Carries a servo motor's torque into a robot reducer. It hangs on the motor shaft alone. Heights are from its toothed end.

- Motor shaft: 19 mm, 40 long, its end at height 30; 6 mm key; M6 centre thread, reached from the toothed end.
- Two gears, 36 teeth, module 1.5, 20 degrees, shift -0.3, 36 mm from the axis on opposite sides, heights 0.5 to 7.5; reduction 3:1. Their tips come within 8 mm of the axis.
- Play at the teeth: at most 0.12 mm; the gears' teeth are 0.05 mm thin.
- Torque 4.3 N m rated, 10.6 N m peak, reversing; 1,815 rpm; greased.
- One per reducer, 6,000 a year.

A 3:1 reduction from 36 teeth needs 12 here. So few would be undercut without a shift of about 0.3, so it is +0.3. The teeth are 8 mm wide, 0.5 mm beyond the gears at each side, and 0.05 mm thin for play.

A 19 mm shaft cannot fit inside 12 such teeth, so the bore sits in a 32 mm hub above them. A 15 mm neck joins the two. It is thinner than the tooth roots, and its 11 mm length and the cone above give the hob room to run out.

The hub takes 30 mm of the shaft. At peak the key carries 10.6 / 0.0095 = 1.1 kN, about 22 MPa over 20 mm of length. A 6.6 mm hole through the middle takes the M6 screw.

It is 16MnCr5, turned from bar, slotted for the key, hobbed and case-hardened, with the bore ground afterwards.

The part in CadQuery (millimetres):

```python
"""Input pinion. It sits on the shaft of the robot's motor, keyed and drawn on by a screw through its middle."""

from math import acos, cos, degrees, pi, radians, sin, tan
import cadquery as cq

CHAMFER = 0.5
EDGE_BREAK = 0.3
MODULE = 1.5
PRESSURE_ANGLE = 20
PINION_TEETH = 12
PINION_SHIFT = 0.3  # the planets have as much the other way
BACKLASH = 0.05  # off each gear's teeth, 0.3 arc minutes at the output
PINION_LENGTH = 60
PINION_WIDTH = 8
PINION_NECK_D = 15
PINION_NECK_LENGTH = 11  # with the 45 degree cone above it, room for the hob to run out
PINION_HUB_D = 32
PINION_NECK_RADIUS = 2
MOTOR_SHAFT_D = 19  # H6, for the 19 x 40 shaft end (IEC 60072) of a 1 kW servo
MOTOR_SHAFT_DEPTH = 30  # the shaft's end seats on the floor
KEY_WIDTH = 6  # DIN 6885, 6 x 6 x 32
KEYWAY_DEPTH = 2.8
KEY_RELIEF_D = 25.6
KEY_RELIEF_WIDTH = 3
MOTOR_SCREW_HOLE_D = 6.6  # ISO 273 for M6
PINION_TIP_D = MODULE * (PINION_TEETH + 2 + 2 * PINION_SHIFT)


def polar(radius, angle):
    return radius * cos(radians(angle)), radius * sin(radians(angle))


def tooth_flank(module, teeth, shift, tip_d, thinning):
    """Radius and angle of points up one involute flank of the tooth on +x."""
    pressure = radians(PRESSURE_ANGLE)
    base = module * teeth / 2 * cos(pressure)
    root = module * (teeth / 2 + shift - 1.25)
    half = (pi / 2 + 2 * shift * tan(pressure) - thinning / module) / teeth + tan(pressure) - pressure
    radii = [root + (tip_d / 2 - root) * k / 6 for k in range(7)]
    rolls = [acos(min(base / radius, 1)) for radius in radii]
    return [(radius, degrees(half - tan(roll) + roll)) for radius, roll in zip(radii, rolls)]


def toothed(teeth, flank):
    """The outline of a gear or spline with a tooth on +x."""
    (root, foot), (tip, land) = flank[0], flank[-1]
    pitch = 360 / teeth
    outline = cq.Workplane("XY").moveTo(*polar(root, -foot))
    for k in range(teeth):
        middle = k * pitch
        outline = (
            outline
            .spline([polar(radius, middle - angle) for radius, angle in flank[1:]], includeCurrent=True)
            .threePointArc(polar(tip, middle), polar(tip, middle + land))
            .spline([polar(radius, middle + angle) for radius, angle in flank[-2::-1]], includeCurrent=True)
            .threePointArc(polar(root, middle + pitch / 2), polar(root, middle + pitch - foot))
        )
    return outline.close()


neck_top, bore_bottom = PINION_WIDTH + PINION_NECK_LENGTH, PINION_LENGTH - MOTOR_SHAFT_DEPTH
neck, hub, bore = PINION_NECK_D / 2, PINION_HUB_D / 2, MOTOR_SHAFT_D / 2
teeth = toothed(PINION_TEETH, tooth_flank(MODULE, PINION_TEETH, PINION_SHIFT, PINION_TIP_D, BACKLASH))

gear = (
    cq.Workplane("XY")
    .circle(PINION_TIP_D / 2 + EDGE_BREAK)
    .extrude(PINION_WIDTH)
    .faces("<Z")
    .chamfer(CHAMFER + EDGE_BREAK)
    .intersect(teeth.extrude(PINION_WIDTH))
)

body = (
    cq.Workplane("XZ")
    .polyline([(0, PINION_WIDTH), (neck, PINION_WIDTH), (neck, neck_top), (hub, neck_top + hub - neck), (hub, PINION_LENGTH),
               (bore, PINION_LENGTH), (bore, bore_bottom), (0, bore_bottom)])
    .close()
    .revolve(360, (0, 0, 0), (0, 1, 0))
    .faces(">Z")
    .chamfer(CHAMFER)
    .edges(cq.selectors.NearestToPointSelector((0, 0, neck_top)))
    .fillet(PINION_NECK_RADIUS)
)

screw_hole = cq.Workplane("XY").circle(MOTOR_SCREW_HOLE_D / 2).extrude(PINION_LENGTH)
floor = cq.Workplane("XY", origin=(0, 0, bore_bottom))
key_relief = floor.circle(KEY_RELIEF_D / 2).extrude(KEY_RELIEF_WIDTH)
keyway = cq.Workplane("XY", origin=(0, 0, bore_bottom)).box(
    bore + KEYWAY_DEPTH, KEY_WIDTH, MOTOR_SHAFT_DEPTH, centered=(False, True, False)
)

result = gear.union(body).cut(screw_hole).cut(key_relief).cut(keyway)
```
